An air piston lifts a valve stem 38 mm against a spring. Heights are from the piston's main lower face, with the valve shut.

- Cylinder: 105 mm bore. Bought seals: a lip seal 105 x 95 x 4.6 and a guide band 105 x 102 x 2.4.
- Stem: an 18.8 mm shoulder at -1 mm, above it a plain 12 mm shank up to 5.5 mm, then an M12 thread. An M12 nut on a 24 mm washer clamps the piston; a socket wrench must reach it. A 12 x 1.5 O-ring seals piston to stem.
- Below: a flat cover at -2.5 mm with a 20.3 mm hole. When the drive is taken out of the valve, the piston must land on it after 1.5 mm and hold the spring's 1.6 kN.
- Above: a lid at 51 mm, never to be touched. A 24 mm hole in its middle lets the nut and the stem through.
- 7 bar from below gives 5.8 kN; one million cycles, up to 80 °C.
- 1,500 a year.

After a 38 mm lift, 13 mm remains under the lid. The piston is 12 mm high, so 1 mm stays free. The nut stands 6.8 mm above the piston and rises into the lid's hole, 1.6 mm clear at its corners. The piston is turned from 6061 aluminium, since all its features are round and a light piston softens the blow at the end of travel.

The outside is 104.4 mm, 0.3 mm clear of the bore, so the guide band runs on the cylinder and the metal doesn't. The lip seal's groove is the lower one, next to the air, and the band's is above it.

A hub 40 mm across and 1 mm high sits on the stem's shoulder. It is also the face that lands on the cover, after exactly 1.5 mm. The nut and washer lie in a well 32 mm wide, which leaves room for a wrench. The small O-ring has its own groove in the bore.

Hub and web together are 6.5 mm thick under the nut. The whole piston force passes there, and its life at 7 bar has to be tested.

CAD program (FreeCAD, mm):

```python
"""Piston. Its hub sits on the whole of the stem's shoulder; the inner O-ring lies in a groove above."""

import FreeCAD as App
import Part
from FreeCAD import Vector

OVERTRAVEL = 1.5  # with the drive out of the body, the piston lands on the bonnet so far past shut
EDGE = 0.5  # chamfer on machined edges
TOP_Z = 201
TOP_T = 11
BONNET_Z = TOP_Z + TOP_T
BONNET_T = 15
CYLINDER_D = 105
SPIGOT_H = 6
BARREL_Z = BONNET_Z + BONNET_T
PISTON_Z, PISTON_D, PISTON_T, PISTON_WEB, NUT_ROOM_D = 235.5, 104.4, 12, 5.5, 32
LIP_SEAL_D, LIP_SEAL_Z, LIP_SEAL_W = 95, 1.5, 5  # groove's root, place and width
BAND_D, BAND_Z, BAND_W = 102, 8, 2.5
PISTON_HOLE, PISTON_GLAND_D, PISTON_GLAND_Z, PISTON_GLAND_W = 12.1, 14.3, 1.5, 2.1
PISTON_HUB_D, PISTON_HUB_H = 40, PISTON_Z - OVERTRAVEL - BARREL_Z - SPIGOT_H
STEM_THREAD = 12


def half_section(*corners):
    """Face to revolve about Z, from corners (diameter, z) or (diameter, z, chamfer)."""
    places = [Vector(d / 2, 0, z) for d, z, *_ in corners]
    points = []
    for i, corner in enumerate(corners):
        place = places[i]
        if len(corner) == 3:
            for neighbour in (places[i - 1], places[(i + 1) % len(places)]):
                points.append(place + (neighbour - place).normalize() * corner[2])
        else:
            points.append(place)
    return Part.Face(Part.makePolygon(points + points[:1]))


def tube(outside, bore, length):
    return Part.makeCylinder(outside / 2, length).cut(Part.makeCylinder(bore / 2, length))


section = half_section((PISTON_HOLE, -PISTON_HUB_H, 0.2), (PISTON_HUB_D, -PISTON_HUB_H, EDGE), (PISTON_HUB_D, 0), (PISTON_D, 0, EDGE),
                       (PISTON_D, PISTON_T, EDGE), (NUT_ROOM_D, PISTON_T, EDGE), (NUT_ROOM_D, PISTON_WEB), (PISTON_HOLE, PISTON_WEB))
piston = section.revolve(Vector(0, 0, 0), Vector(0, 0, 1), 360)
for z, *groove in ((LIP_SEAL_Z, CYLINDER_D, LIP_SEAL_D, LIP_SEAL_W), (BAND_Z, CYLINDER_D, BAND_D, BAND_W),
                   (PISTON_GLAND_Z, PISTON_GLAND_D, STEM_THREAD, PISTON_GLAND_W)):
    piston = piston.cut(tube(*groove).translated(Vector(0, 0, z)))

result = piston
Part.show(result)
```
